- Floor of a drone's hull, under its beams; 100 a year. Datum: centre; y toward the tail; mm.
- M4 clearance: beams (±56.6,±325.3), (±81.3,±300.5); winch (±40,81.3), (±40,−18.7); shelf (±40,−81.3), (±40,−126).
- M3 threads: covers (±101.5,±127), (±87.5,±156), (±79,±244); lower housing (±16,−108), (±30,−38), (±16,55), (0,128), (0,182); rangefinder (±23,−286); power boards (±70,±182), (±32,±143), held 12 mm above the underside.
- M3 clearance: controllers x=±54 and ±18 at y=±208 and ±248, also (−66,±20); switches x=−64 and 0 at y=−92 and −48; arming socket (87,−110), (87,−98).
- Lead ports, 12 mm: (52,−104), (0,−265). Hook passage: 46 mm at the datum.
- Battery trays at the same level begin at x=±99, for |y|<90.
- Two cross rails, 15 mm square tube screwed to the beams, lie against the underside at y=±81.3; the winch and shelf screws there pass through them.
- Electronics need cooling air. Winch pull 120 N.

Nearly everything here is a hole in one plane, so I use flat sheet: 1.5 mm 6061, laser-cut and painted. Eight beam screws hold its ends, and the winch and shelf screws are spread over the middle. Those at y=±81.3 also pass through the rails, which carry the winch: over the 163 mm between them its 120 N bends the sheet to about 76 MPa, and 6061-T6 yields at 240. On the end screws alone it would yield.

The covers and boards need threads in sheet too thin to tap. Their 4.2 mm holes take self-clinching nuts and standoffs, and are drilled because those parts need a truer hole than the laser leaves. The remaining screws pass through plain clearance holes.

The outline is 188 mm wide beside the battery trays, which leaves 5 mm to each. It widens to 218 mm only at the four outer cover screws, giving 7.5 mm from hole centre to edge, then narrows toward the beams.

Cooling air enters through slots 9 mm wide: twelve short ones under the power boards, and two of 90 mm beside the winch. Corners are rounded to 5 mm, and a router breaks the edges from both sides.

CAD program (CadQuery, mm):

```python
"""Hub plate."""

import math
import cadquery as cq


def cos(degrees):
    return math.cos(math.radians(degrees))


M3_CLEAR = 3.4
M4_CLEAR = 4.5
CLINCH_HOLE = {3: 4.2, 4: 5.4}  # self-clinching nuts and standoffs
CROSS = 270  # from a beam's middle to its crossings, and to the aircraft's centre
FORK = CROSS / cos(45)  # radius of the crossings
HUB_BOLTS, RAIL_BOLT = (80, 115), 115  # from the crossing
LEAD_HOLE = 12
PLATE_T = 1.5
HUB_EDGE = [(94, 104), (109, 116), (109, 138), (94, 150), (94, 302), (55, 341), (41, 327), (30, 305)]  # one quarter
SLOT_W = 9
HUB_SLOTS = [(s * x, y, 30) for x in (30, 43, 56) for s in (-1, 1) for y in (-168, 168)] + [(x, 20, 90) for x in (68, 81)]  # cooling air: x, y, length
WELL_D = 46
RAIL_Y = RAIL_BOLT * cos(45)
MOUNT_X, MOUNT_Y = 40, 100  # the winch mount: four M4 on 80 x 100
COVER_BOLTS = [(x, y) for x in (-101.5, 101.5) for y in (-127, 127)]
NOSE_BOLTS = [(x * a, y) for a, y in ((87.5, 156), (79, 244)) for x in (-1, 1)]
KEEL_BOLTS = [(-16, -108), (16, -108), (-30, -38), (30, -38), (-16, 55), (16, 55), (0, 128), (0, 182)]
ESC_X = (-54, -18, 18, 54)
ESC_Y = 228
ESC_BOLTS = 40
WINCH_ESC = (-66, 0)
POWER_Y = 162
POWER_BOLTS = [(-70, 20), (70, 20), (-32, -19), (32, -19)]
SWITCH_X = (-64, 0)
SWITCH_Y = -70
SWITCH_BOLTS = 44
ARM_AT, ARM_BOLTS = (87, -104), 12
RANGE_Y = -286
WEDGE_BOLTS = [(x, RANGE_Y) for x in (-23, 23)]
SHELF_POSTS = [(x, y) for x in (-MOUNT_X, MOUNT_X) for y in (-RAIL_Y, -126)]
FLOOR_PORTS = [(52, -104), (0, RANGE_Y + 21)]
WINCH_BOLTS = [(x, y) for x in (-MOUNT_X, MOUNT_X) for y in (RAIL_Y, RAIL_Y - MOUNT_Y)]
ESC_SPOTS = [(x, y) for y in (-ESC_Y, ESC_Y) for x in ESC_X] + [WINCH_ESC]
POWER_POSTS = [(s * x, s * (POWER_Y + y)) for s in (-1, 1) for x, y in POWER_BOLTS]
FLOOR_BOLTS = ([(x, y + s * ESC_BOLTS / 2) for x, y in ESC_SPOTS for s in (-1, 1)] + [(x, SWITCH_Y + s * SWITCH_BOLTS / 2) for x in SWITCH_X for s in (-1, 1)]
               + [(ARM_AT[0], ARM_AT[1] + s * ARM_BOLTS / 2) for s in (-1, 1)])
COVER_SPOTS = COVER_BOLTS + [(s * x, s * y) for s in (-1, 1) for x, y in NOSE_BOLTS]
BEAM_BOLTS = [(a * s * cos(45), b * (FORK - s * cos(45))) for s in HUB_BOLTS for a in (-1, 1) for b in (-1, 1)]

HUB_HOLES = [
    (BEAM_BOLTS + WINCH_BOLTS + SHELF_POSTS, M4_CLEAR),
    (POWER_POSTS + KEEL_BOLTS + WEDGE_BOLTS + COVER_SPOTS, CLINCH_HOLE[3]),
    (FLOOR_BOLTS, M3_CLEAR),
    (FLOOR_PORTS, LEAD_HOLE),
    ([(0, 0)], WELL_D),
]

edge = [(a * x, b * y) for a, b in ((1, 1), (-1, 1), (-1, -1), (1, -1)) for x, y in HUB_EDGE[::a * b]]
piece = (
    cq.Workplane("XY")
    .polyline(edge)
    .close()
    .extrude(PLATE_T)
    .edges("|Z")
    .fillet(5)
    .faces(">Z")
    .workplane(origin=(0, 0, 0))
)
for spots, d in HUB_HOLES:
    piece = piece.pushPoints(spots).hole(d)
for x, y, long in HUB_SLOTS:
    piece = piece.pushPoints([(x, y)]).slot2D(long, SLOT_W, 90).cutThruAll()

result = piece
```
